Each side brush of a robot vacuum has three nylon tufts, and this part joins them to the drive. Datum: the spindle's axis, heights from the floor.
- Spindle: a 4.9 mm square from 9.7 down to 5.6, with a collar above it. A 2.2 mm countersunk screw goes into its end from below.
- Tufts: 4 mm wide, 2 thick, 120 degrees apart, from radius 11 to 83. At radius 11 their middle is at height 6.7; they slope down 4.5 degrees outward.
- Room: the robot's belly is at 11, a fixed sleeve round the spindle's collar, 10.4 mm across, comes down to 10, and beyond radius 20 a cover comes down to 9. Stay 3 mm off the floor.

The brush turns at 146 r/min. A jam brings 0.2 N m before the motor cuts out, or 2.4 N at one tuft's tip. Hair, grit and damp are normal, and users unscrew worn brushes. With two on each robot, we need 120,000 a year.

The tufts must not pull out, so the hub is injection moulded round their roots, in PA6, which is tough and wears well against grit. Three arms, 6.6 mm wide, reach to radius 21 and hold 10 mm of each tuft, with 1.3 mm of nylon on either side.

The hub is flat: its underside is at height 4, and its arms end at 8.6, under the cover at 9. Only the middle rises to 9.6, to meet the spindle's collar.

A square socket, 5.15 mm wide, takes the torque. Its 0.25 mm of play lets users fit it easily. The screw passes through the 1.6 mm floor below the socket and only keeps the hub on; its head is sunk, so it doesn't scratch the floor. A ring-shaped recess underneath takes out the thick section round the socket, which would otherwise sink as it cools.

The part in CadQuery (millimetres):

```python
"""Brush hub. Its origin is on the floor. It is moulded over the roots of the tufts. The spindle's square turns it; the sunk screw only keeps it on."""

import math

import cadquery as cq

WALL = 2
DRAFT = 1
DEEP_DRAFT = 0.5  # on tall walls
CLEAR = {2.2: 2.5, 2.9: 3.3}
SUNK = {2.2: 3.8, 2.9: 5.5}  # countersunk heads, ISO 7050
BELLY_Z = 11
FLOOR_Z = BELLY_Z + WALL
BRUSH_R = 83
BRUSH_ARMS = 3
TUFT_W, TUFT_T, TUFT_ROOT, TUFT_Z, TUFT_DROOP = 4, 2, 11, 6.7, 4.5
HUB_Z, SQUARE_Z = 4, 5.6  # undersides of the hub and of the spindle's square


def turned(profile):
    """A profile of (r, z) corners, revolved about z. The seam lies toward +y."""
    return profile.close().revolve(360, (0, 0, 0), (0, 1, 0))


def each_arm(solid):
    return [solid.rotate((0, 0, 0), (0, 0, 1), arm * 360 / BRUSH_ARMS) for arm in range(BRUSH_ARMS)]


def make_tuft():
    return (
        cq.Workplane("YZ")
        .rect(TUFT_W, TUFT_T)
        .extrude(BRUSH_R - TUFT_ROOT)
        .edges("|X")
        .fillet(0.6)
    )


def hub_tufts():
    tuft = make_tuft().rotate((0, 0, 0), (0, 1, 0), TUFT_DROOP).translate((TUFT_ROOT, 0, TUFT_Z))
    return each_arm(tuft)


top, roots = FLOOR_Z - 3.4, hub_tufts()

hub = turned(
    cq.Workplane("YZ")
    .moveTo(0, HUB_Z)
    .lineTo(9.8, HUB_Z)
    .lineTo(11, HUB_Z + 1.6)
    .lineTo(11, top - 2)
    .tangentArcPoint((10, top - 1), relative=False)
    .lineTo(4.8, top - 1)
    .lineTo(4.7, top)
    .lineTo(0, top)
)

arm_length = TUFT_ROOT + 10 - 8
sleeve = (
    cq.Workplane("XY", origin=(8 + arm_length / 2, 0, HUB_Z))
    .rect(arm_length, 6.6)
    .extrude(top - 1 - HUB_Z)
    .edges("|Z")
    .fillet(1)
)
for arm in each_arm(sleeve):
    hub = hub.union(arm)

# ring-shaped pocket in the underside
lean = (top - 3 - HUB_Z) * math.tan(math.radians(DRAFT))
hub = hub.cut(
    turned(
        cq.Workplane("YZ")
        .moveTo(9 / 2, HUB_Z)
        .lineTo(17 / 2, HUB_Z)
        .lineTo(17 / 2 - lean, top - 3)
        .lineTo(9 / 2 + lean, top - 3)
    )
)

for root in roots:
    hub = hub.cut(root)

# the spindle's square, and the screw whose head ends flush with the underside
result = (
    hub.faces(">Z")
    .workplane(origin=(0, 0, top))
    .rect(5.15, 5.15)
    .cutBlind(SQUARE_Z - top, taper=DEEP_DRAFT)
    .faces("<Z")
    .workplane(origin=(0, 0, HUB_Z))
    .cskHole(CLEAR[2.2], SUNK[2.2], 90)
)
```
